A lathe steady rest has a nitrided steel slide, 210 mm high, that moves 285 mm in about 22 s. At the front of its guide, one gib above and one below must set its play in height to 0.004 mm and later take up 0.16 mm of wear. One shape should serve both places.

Measure back from the body's front face and outward from the slide:
- The guide is 180 mm wide. The gib's seat in it slopes 1:50, stands 9 mm from the slide at 14 mm back, closes toward the rear and ends 90 mm back.
- A recess in the front face is 60 mm wide, 24.5 mm high and 34 mm deep. Its floor has an M8 thread 16.5 mm out and 11 mm off the middle of the guide's width, on opposite sides above and below.
- Oil comes from a 4 mm hole in the guide's side wall, 52 mm back, beside the seat.

A wiper covers the front face, so nothing may stand out; with it off, the gib is set from the front. The slide and all it carries weigh about 300 kg, or 3 kN. We need 20 a year.

Play of 0.004 mm calls for a fine adjustment, so the gib is a wedge that matches the seat's 1:50 slope. It is 74 mm long and tapers from 9 to 7.5 mm. Pushing it in by 8 mm takes up 8/50 = 0.16 mm.

Bronze CuSn12 runs well on the nitrided slide and can be scraped to fit it. The piece is sawn from bar and milled, the taper in tilted jaws. Pressure is low: 3,000 N on about 12,000 mm² is 0.25 MPa.

A lug 11.5 mm long at its foot and 24 mm high stands in the recess. Its rear face is square to the tapered back and leans 15/50 = 0.3 mm to the rear, which leaves 34 - 14 - 11.8 = 8.2 mm free behind its top for the 8 mm of adjustment. A lug 12 mm long would strike the recess floor after 7.7 mm and take up only 0.154 mm of wear, 0.006 mm too little. An M8 screw through a 9 mm hole pulls the gib in, and a set screw in an M8 thread pushes against it, which locks the setting.

The oil groove across the back is 16 mm wide, so the feed still meets it after 8 mm of travel. A 4 mm hole leads to a groove in the running face that stops 8 mm short of each side and holds the oil in.

The part in OpenSCAD (millimetres):

```openscad
// Front gib. X runs to the rear from its front end, which stands 14 mm behind the body's front face;
// Y runs outward from the slide, and Z across the guide from its middle.

$fn = 96;

eps = 0.01;

GAP = 180;
GROOVE_W = 8;
GROOVE_DEEP = 2;
GIB_TAPER = 1 / 50;
GIB_SET = 8;
FRONT_GIB = [74, 9, GAP - 0.1];
GIB_LUG = [11.5, 24, 48];  // length at its foot, height, width; the top reaches 0.3 mm further back
FRONT_GIB_OIL = 38;
GIB_GROOVE = 2.5;

GIB_ANGLE = atan(GIB_TAPER);

FRONT_PULL = [0, 16.5, 11];
FRONT_PULL_D = 9;
FRONT_PUSH = [0, 16.5, -11];
FRONT_PUSH_D = 8;  // M8 thread

function polar(radius, angle) = radius * [cos(angle), sin(angle)];

// Oil runs across its back, and through to a blind groove in its face
module gib(length, thick, width, oil_x) {
    difference() {
        linear_extrude(width, center = true)
            polygon([[0, 0], [length, 0], [length, thick - length * GIB_TAPER], [0, thick]]);

        translate([0, thick, 0])
            rotate([0, 0, -GIB_ANGLE])
                translate([oil_x, 0, 0])
                    cube([2 * GIB_SET, 2 * GIB_GROOVE, width + 2], center = true);

        hull()
            for (side = [-1, 1])
                translate([oil_x, -eps, side * (width - 3 * GROOVE_W) / 2])
                    rotate([-90, 0, 0])
                        cylinder(d = GROOVE_W, h = GROOVE_DEEP / 2 + eps);

        translate([oil_x, -1, 0])
            rotate([-90, 0, 0])
                cylinder(d = GROOVE_W / 2, h = thick + 1);
    }
}

// The lug stands square to the tapered back, with its foot sunk into the gib
module lug() {
    long = GIB_LUG[0];
    high = GIB_LUG[1];
    wide = GIB_LUG[2];
    thick = FRONT_GIB[1];
    sink = 1;
    heel = [0, thick] + polar(long, -GIB_ANGLE);

    linear_extrude(wide, center = true)
        polygon([
            [0, 0],
            heel - polar(sink, 90 - GIB_ANGLE),
            heel + polar(high - thick, 90 - GIB_ANGLE),
            [0, high]
        ]);
}

module lug_hole(at, d) {
    translate(at - [1, 0, 0])
        rotate([0, 90, 0])
            cylinder(d = d, h = GIB_LUG[0] + 2);
}

difference() {
    union() {
        gib(FRONT_GIB[0], FRONT_GIB[1], FRONT_GIB[2], FRONT_GIB_OIL);
        lug();
    }
    lug_hole(FRONT_PULL, FRONT_PULL_D);
    lug_hole(FRONT_PUSH, FRONT_PUSH_D);
}
```
